- Job: holds a robot's shoulder gearmotor and centres it on the bearing housing.
- Datum: the gearhead's front face, z outward along its axis.
- Gearhead: 42 mm round, with a pilot 25 mm across and 2 mm high, and four M4 threads, 9 mm deep, on a 35 mm circle.
- Frame: a steel sheet whose outer face lies at z = −3, with a 43 mm square window and four M4 threads on a 58 mm circle, on the same radii as the gearhead's.
- Housing: its flange seats at z = 2, with a 47 mm locating bore; its screws pass on to the frame.
- A ring of 36.9 mm outside and 33 mm inside stops against the part at z = 4.
- A 19.8 mm shaft turns inside, from z = 3 outward.
- Torque: 7 N m.
- 240 a year.

The gearhead's shaft and the housing's bearings must share one axis. Turning makes that cheap: the 25 mm pilot bore and the 46.96 mm register for the housing are cut in one set-up.

The disc is 68 mm across and 5 mm thick, clamped between frame and housing. Behind, a 42.4 mm recess, 3 mm deep, takes the gearhead's end. In front, the register stands 2 mm proud. Between them is a 4 mm web.

Four countersunk M4 screws hold the gearhead to the web. Their heads must lie flush, because the ring and the housing close over that face. At 7 N m each carries 7 / (4 × 0.0175) = 100 N. Four 4.5 mm holes outside the register let the housing's screws through.

The pilot bore clears the turning shaft by 2.6 mm all round. 6061 is ample for these loads and needs no coating here.

The part in build123d (millimetres):

```python
"""Motor plate. The gearhead's front face lies at z = -30 here; z points outward."""

import math
from collections import namedtuple
from build123d import *

def polar(r, *angles):
    return [(r * math.cos(math.radians(a)), r * math.sin(math.radians(a))) for a in angles]


PITCH = {2.5: 0.45, 3: 0.5, 4: 0.7, 5: 0.8, 6: 1, 8: 1.25}
CLEAR = {2.5: 2.9, 3: 3.4, 4: 4.5, 5: 5.5, 6: 6.6, 8: 9}
SUNK_D = {CLEAR[3]: 6.8, CLEAR[4]: 9}
Drilled = namedtuple("Drilled", "at way d depth kind", defaults=["plain"])  # kind: plain, sunk, tap, blind tap, ream, blind ream
PZ = (0, 0, 1)
NZ = (0, 0, -1)
DIAGONAL = (45, 135, 225, 315)
CHEEK = -33  # outer face of the frame
GEARHEAD_FACE = -30
GEARHEAD_D = 42
GEARHEAD_BOLT_R = 17.5
MOTOR_PLATE_FACE, REGISTER_D, REGISTER_END, GEARHEAD_PILOT = -28, 47, -26, 25
HOUSING_BOLT_R = 29


def drawn(points, plane=Plane.XY, radius=0):
    """A closed outline on a plane; radius rounds its corners, all alike or one by one."""
    radii = radius if isinstance(radius, tuple) else (radius,) * len(points)
    turn = sum(a[0] * b[1] - a[1] * b[0] for a, b in zip(points, (*points[1:], points[0])))
    with BuildSketch(plane) as outline:
        Polygon(*(points if turn > 0 else points[::-1]), align=None)
        for point, r in zip(points, radii):
            if r:
                fillet(outline.vertices().sort_by_distance((*point, 0))[0], r)
    return outline.sketch


def drill(holes):
    """Cuts a table of holes. Threads stand at their major diameter; blind holes end in the drill's point."""
    cutters = []
    for hole in holes:
        r, deep = hole.d / 2, hole.depth
        if hole.kind == "blind tap":
            core, floor = r - PITCH[hole.d] / 2, deep + 3 * PITCH[hole.d]
            side = [(r, -1), (r, deep), (core, deep), (core, floor), (0, floor + 0.6 * core)]
        elif hole.kind == "sunk":
            side = [(SUNK_D[hole.d] / 2 + 1, -1), (r, SUNK_D[hole.d] / 2 - r), (r, deep), (0, deep)]
        else:
            side = [(r, -1), (r, deep), (0, deep + 0.6 * r)]
        section = Face(Wire.make_polygon([(x, 0, z) for x, z in [(0, side[0][1]), *side]]))
        cutters.append(Solid.revolve(section, 360, Axis.Z).moved(Plane(hole.at, z_dir=hole.way).location * Rot(Z=45)))
    add(cutters, mode=Mode.SUBTRACT)


def turned(outside, inside=()):
    """The half section of a turned piece from its outside and its bore, both as (radius, z) rising."""
    return drawn([*outside, *(inside[::-1] or ((0, outside[-1][1]), (0, outside[0][1])))], Plane.XZ)


def chamfered(steps, size=0.5):
    """A turned outside from steps (radius, from, to), with a chamfer at each end."""
    points = [p for r, low, high in steps for p in ((r, low), (r, high))]
    (r0, z0), (r1, z1) = points[0], points[-1]
    return [(r0 - size, z0), (r0, z0 + abs(size)), *points[1:-1], (r1, z1 - abs(size)), (r1 - size, z1)]


def bored(steps):
    return chamfered(steps, -0.5)


MOTOR_PLATE = chamfered([(HOUSING_BOLT_R + 5, CHEEK, MOTOR_PLATE_FACE), (REGISTER_D / 2 - 0.02, MOTOR_PLATE_FACE, REGISTER_END)])
MOTOR_PLATE_BORE = bored([(GEARHEAD_D / 2 + 0.2, CHEEK, GEARHEAD_FACE), (GEARHEAD_PILOT / 2, GEARHEAD_FACE, REGISTER_END)])
MOTOR_PLATE_HOLES = ([Drilled((*p, REGISTER_END), NZ, CLEAR[4], REGISTER_END - GEARHEAD_FACE, "sunk") for p in polar(GEARHEAD_BOLT_R, *DIAGONAL)]
                     + [Drilled((*p, CHEEK), PZ, CLEAR[4], MOTOR_PLATE_FACE - CHEEK) for p in polar(HOUSING_BOLT_R, *DIAGONAL)])
outside = MOTOR_PLATE
inside = MOTOR_PLATE_BORE
holes = MOTOR_PLATE_HOLES

with BuildPart() as piece:
    revolve(turned(outside, inside), Axis.Z)
    if holes:
        drill(holes)

result = piece.part
```
